Please design a two-bladed propeller for an indoor training drone. It turns clockwise seen from above and must lift 2.7 N at 4,500 rpm for no more than about 0.04 N m, and 8 N at 7,800 rpm.

z = 0 is the top of the motor. An aluminium nut with a knurled body stands there and carries the propeller: 10.5 mm across up to z = 9.5, narrowing to 7.5 mm at z = 11, its tip at z = 18. At least 3 mm of the tip must show, as its colour marks the hand. Only the nut may touch the motor.

A guard ring surrounds part of the disc. Its top is at z = -3 and its outer radius 133 mm, and a bump may push it in by 12 mm. The blades must stay inside what is left.

Beginners will break these, so expect 20,000 a year for new craft plus spares.

Twisted blades in these numbers are injection moulded. PA6-GF30 is stiff enough to hold their pitch, and it is moulded straight over the nut's knurl, which locks the two together.

The tip radius is 120 mm, 1 mm inside the pushed-in guard. Pitch is 127 mm, which sets the blade at 21° at radius 52 and 10° at the tip. The chord is widest, 29.5 mm, between radii 41 and 52 and falls to 6 mm at the tip. Thickness falls from 4.2 mm in the hub to 1.1 mm, because bending and centrifugal pull grow toward the root.

A thin trailing edge is good for drag but hard to fill. The blade therefore stays at least about 0.9 mm thick until 1.2 mm before the edge, then runs out to a 0.3 mm land.

The hub is 15.5 mm across, 2.5 mm of plastic round the nut. It ends at z = 14 to show 4 mm of tip. Its underside is at z = 0.5, so the gate's stub clears the motor.

The model, in CadQuery:

```python
"""Propeller CW."""

from math import atan, cos, pi, sin, sqrt
import cadquery as cq

PROP_PITCH, PROP_HUB_D, PROP_HUB_H, BLADE_Z = 127, 15.5, 14, 7
PROP_HUB_Z = 0.5  # only the nut seats on the bell; the hub's underside, with the stub of its gate, stands clear
BLADE = [(6, 9, 4.2, 0, 0.08), (11, 11, 3.9, 0, 0.19), (17, 15, 3.4, -0.3, 0.37), (24, 21, 2.9, -0.8, 0.6), (32, 26.5, 2.5, -1.3, 0.81),
         (41, 29.5, 2.3, -1.6, 0.95), (52, 29.5, 2.1, -1.5, 1), (65, 27, 1.9, -1.1, 1), (80, 23, 1.7, -0.6, 1), (94, 19, 1.5, -0.3, 1),
         (105, 15.5, 1.4, -0.3, 1), (113, 12.5, 1.3, -0.5, 1), (118, 9, 1.2, -1, 1), (120, 6, 1.1, -1.4, 1)]
BLADE_CAMBER = 0.045
BLADE_EDGE = 0.3  # land at the trailing edge
BLADE_LEAST, BLADE_RUN_OUT = 0.9, 1.2  # the blade stays thick enough to fill until it runs out to that land
NUT_D, NUT_BODY, NUT_TIP_D, NUT_H = 10.5, 9.5, 7.5, 18


def blade_point(row, hand, along, side=0):
    """A point of a blade's section: along is 0 at the leading edge and 1 at the trailing edge; side 1 is the back, -1 the face, 0 the camber line."""
    radius, chord, thick, lead, share = row
    angle = atan(share * PROP_PITCH / (2 * pi * radius))
    half = (thick - 0.7 * BLADE_LEAST) * 1.3 * sqrt(along) * (1 - along) + BLADE_LEAST / 2 * along**0.3
    if along == 1:
        half = BLADE_EDGE / 2
    rise = (0.5 - along) * sin(angle) + 4 * BLADE_CAMBER * along * (1 - along)
    return cq.Vector(radius, hand * (lead + (0.5 - along) * chord * cos(angle)), BLADE_Z + rise * chord + side * half)


def blade_section(row, hand):
    steps = range(-8, 9)
    points = [blade_point(row, hand, (k / 8) ** 2 * (1 - BLADE_RUN_OUT / row[1]), 1 if k > 0 else -1) for k in steps]
    tail = [points[-1], blade_point(row, hand, 1, 1), blade_point(row, hand, 1, -1), points[0]]
    return cq.Wire.assembleEdges(
        [cq.Edge.makeSpline(points, parameters=list(steps)), *[cq.Edge.makeLine(a, b) for a, b in zip(tail, tail[1:])]]
    )


def make_propeller(hand):
    r = PROP_HUB_D / 2
    blade = cq.Workplane(obj=cq.Solid.makeLoft([blade_section(row, hand) for row in BLADE]))
    hub = (
        cq.Workplane("YZ")
        .polyline([(0, PROP_HUB_H), (0, PROP_HUB_Z), (r - 0.2, PROP_HUB_Z), (r, BLADE_Z), (r - 0.1, PROP_HUB_H - 4)])
        .radiusArc((NUT_TIP_D / 2 + 0.5, PROP_HUB_H), -4.3)
        .close()
        .revolve(360, (0, 0, 0), (0, 1, 0))
    )
    return (
        hub.union(blade)
        .union(blade.rotate((0, 0, 0), (0, 0, 1), 180))
        .cut(nut_outline().revolve(360, (0, 0, 0), (0, 1, 0)))
    )


def nut_outline():
    """The body is knurled, and the hub is moulded onto the knurl."""
    return (
        cq.Workplane("XZ")
        .polyline([(0, 0), (NUT_D / 2, 0), (NUT_D / 2, NUT_BODY), (NUT_TIP_D / 2, NUT_BODY + (NUT_D - NUT_TIP_D) / 2), (NUT_TIP_D / 2, NUT_H), (0, NUT_H)])
        .close()
    )


result = make_propeller(-1)
```
